- Backbone of a moving beam that guides a carriage. 200 a year.
- Datum: on the underside, midway between the two supports and between the long edges; x along the beam, y to the rear, z up.
- Two supports below: at x ±114, M4 at y ±20.5; 3 mm dowels at (−99, 11) and (99, −11).
- Guide rail: 12 wide, 350 long, centred at x 5, its foot at z 5; 14 M3 screws at 25 pitch. Its blocks are 27 wide and reach down to z 8.
- Motor plate on the end face x −172: M4 at y ±20.5, z 5; 3 mm dowels at y ±11, z 3.
- Screw bearing block: 30 wide, foot at z 6; M3 at x 200, y ±11.
- Sensors, feet at z 10: M3 at x ±137.5, ±153.5, y 21.7.
- Cover: 52.6 inside, to x 213.8; M3 at x −90 and 103, z 4.5, both sides.
- Sensor leads drop at x −123, y 18 outward.
- Load: 128 N down, anywhere from x −117 to 137, plus 8.5 N m of twist.

A flat aluminium bar, 382 × 52.6 × 10 mm, is milled. The rail needs one straight seat, so seat, groove and upright holes are cut in one set-up, and the end face square to them. The holes in the end face and the long edges, and the dowel hole's lead-in underneath, take further set-ups.

A groove 30 mm wide and 4 mm deep takes the bearing block and lets the rail's blocks pass, with 1.5 mm at each side and 2 mm below. In its floor a seat 12.1 mm wide and 1 mm deep lines up the rail. The full 10 mm stays along both edges, where sensors, cover and motor plate are screwed on.

At mid-span the bending moment is 128 × 228 / 4 = 7.3 N m. The grooved section has about 470 mm³, so the stress is about 16 MPa. The section's torsion constant is about 5400 mm⁴, so the twist, if one support takes it all, adds at most 8500 × 10 / 5400 = 16 MPa of shear. Together that counts as about 32 MPa; 6061-T6 yields at 240 MPa.

One support dowel enters a round hole and the other a 5.5 mm slot, because an error over 198 mm would otherwise jam them. An 8 mm notch in the rear edge lets the leads down.

The model, in CadQuery:

```python
"""Spine."""

import cadquery as cq

DOWN = (0, 0, -1)
LEFT = (-1, 0, 0)
SIDES = (-1, 1)
PITCH = {2: 0.4, 2.5: 0.45, 3: 0.5, 4: 0.7, 5: 0.8, 6: 1}
CLEAR = {2: 2.2, 2.5: 2.7, 3: 3.4, 4: 4.5, 5: 5.5, 6: 6.6}
COUNTERBORE = {2: 4.2, 3: 6, 4: 7.5, 5: 9}
PRESS, SLIP = -0.02, 0.02  # reamed holes, against the size of their pin
LEAD_IN = 0.3
RAIL_12 = dict(w=12, pitch=25)
RAIL_SEAT = 1
RAIL_SEAT_PLAY = 0.1
FLAG_L = 40
SENSOR_Y = 6.2
SENSOR_HOLE_X = 8
SENSOR_LEAD = FLAG_L / 2 + 0.5  # a flag 40 long on the carriage cuts the sensor's light 0.5 past the working travel
BEAM_L = 430
BEAM_W = 55
COVER_T = 1.2
HOUSING_L = 43
HOUSING_X = HOUSING_L - BEAM_L / 2
COVER_SCREW_XS, COVER_SCREW_Z = (-90, 103), 4.5
RISER_X = 114
RISER_DOWEL = (-15, -11)
SPINE_W, SPINE_T, SPINE_END, SPINE_GROOVE_W, SPINE_FLOOR = BEAM_W - 2 * COVER_T, 10, 210, 30, 6
SPINE_SCREW_Y, SINK_M4 = 20.5, 4.5
SPINE_SCREWS = [(a * RISER_X, b * SPINE_SCREW_Y) for a in SIDES for b in SIDES]
SPINE_DOWELS = [(s * (RISER_X + RISER_DOWEL[0]), s * RISER_DOWEL[1]) for s in SIDES]
DOWEL_SLOT_L = 5.5  # the second of two dowels that stand far apart runs in a slot
LEAD_NOTCH_X, LEAD_NOTCH_W, LEAD_NOTCH_Y = -123, 8, 18  # the sensor leads drop through here
X_TRAVEL = (-115, 135)  # working travel of the load's middle; it can overrun by 2 at each end
X_RAIL_X = 5
X_RAIL_HOLES = 14
X_GUIDE_X = -10  # the rail's blocks and the flag ride this far from the load's middle
X_RAIL_Z = SPINE_FLOOR - RAIL_SEAT
X_RAIL_SCREWS = [(X_RAIL_X + (k - (X_RAIL_HOLES - 1) / 2) * RAIL_12["pitch"], 0) for k in range(X_RAIL_HOLES)]
PLATE_SCREW_Z = 5
PLATE_DOWEL = (11, 3)
END_BLOCK_X = 194
END_BLOCK_L = 12
END_BLOCK_SCREW_Y = 11
END_BLOCK_SCREWS = [(END_BLOCK_X + END_BLOCK_L / 2, s * END_BLOCK_SCREW_Y) for s in SIDES]
NUT_BLOCK_W = 31
X_SENSOR_SCREWS = [(X_GUIDE_X + end + s * SENSOR_LEAD + t * SENSOR_HOLE_X, NUT_BLOCK_W / 2 + SENSOR_Y) for s, end in zip(SIDES, X_TRAVEL) for t in SIDES]


def at(point, out, x):
    """A place whose z axis points out of the face that it lies on."""
    return cq.Location(cq.Plane(origin=point, xDir=x, normal=out))


def spun(*profile):
    """A solid of revolution about z, from (radius, z) corners."""
    return cq.Workplane("XZ").polyline(profile).close().revolve(360, (0, 0, 0), (0, 1, 0)).val()


def cut(body, places, form):
    for place in places:
        body = body.cut(cq.Workplane(obj=form.moved(place)))
    return body


def ream(body, places, d, depth):
    """A fitting hole with a lead-in."""
    return cut(body, places, spun((0, 0), (d / 2 + LEAD_IN, 0), (d / 2, -LEAD_IN), (d / 2, -depth), (0, -depth)))


def tap(body, places, d, depth):
    """A blind thread, drilled three pitches deeper."""
    core, floor = (d - PITCH[d]) / 2, depth + 3 * PITCH[d]
    return cut(body, places, spun((0, 0), (d / 2, 0), (d / 2, -depth), (core, -depth), (core, -floor), (0, -floor - 0.6 * core)))


side, groove = SPINE_W / 2, SPINE_GROOVE_W / 2
seat = (RAIL_12["w"] + RAIL_SEAT_PLAY) / 2
spine = (
    cq.Workplane("YZ", origin=(HOUSING_X, 0, 0))
    .polyline([
        (-side, 0), (side, 0), (side, SPINE_T), (groove, SPINE_T),
        (groove, SPINE_FLOOR), (seat, SPINE_FLOOR), (seat, X_RAIL_Z),
        (-seat, X_RAIL_Z), (-seat, SPINE_FLOOR), (-groove, SPINE_FLOOR),
        (-groove, SPINE_T), (-side, SPINE_T),
    ])
    .close()
    .extrude(SPINE_END - HOUSING_X)
)
lead_notch = (
    cq.Workplane("XY", origin=(LEAD_NOTCH_X, LEAD_NOTCH_Y + SPINE_T, 0))
    .box(LEAD_NOTCH_W, 2 * SPINE_T, SPINE_T, centered=(True, True, False))
    .edges("|Z")
    .fillet(3.5)
)
spine = spine.cut(lead_notch)

top = cq.Workplane("XY", origin=(0, 0, SPINE_T))
spine = (
    spine.copyWorkplane(top)
    .pushPoints(X_RAIL_SCREWS + END_BLOCK_SCREWS + X_SENSOR_SCREWS)
    .hole(3, SPINE_T)
    .copyWorkplane(top)
    .pushPoints(SPINE_SCREWS)
    .cboreHole(CLEAR[4], COUNTERBORE[4], SINK_M4, SPINE_T)
)

spine = ream(spine, [at((*SPINE_DOWELS[0], 0), DOWN, (1, 0, 0))], 3 + SLIP, SPINE_FLOOR)
dowel_slot = (
    cq.Workplane("XY")
    .pushPoints(SPINE_DOWELS[1:])
    .slot2D(DOWEL_SLOT_L, 3 + 2 * SLIP)
    .extrude(SPINE_FLOOR)
)
spine = spine.cut(dowel_slot)

spine = tap(spine, [at((x, s * SPINE_W / 2, COVER_SCREW_Z), (0, s, 0), (1, 0, 0)) for x in COVER_SCREW_XS for s in SIDES], 3, 6)
spine = tap(spine, [at((HOUSING_X, s * SPINE_SCREW_Y, PLATE_SCREW_Z), LEFT, (0, 1, 0)) for s in SIDES], 4, 10)
spine = ream(spine, [at((HOUSING_X, s * PLATE_DOWEL[0], PLATE_DOWEL[1]), LEFT, (0, 1, 0)) for s in SIDES], 3 + PRESS, 7)

result = spine
```
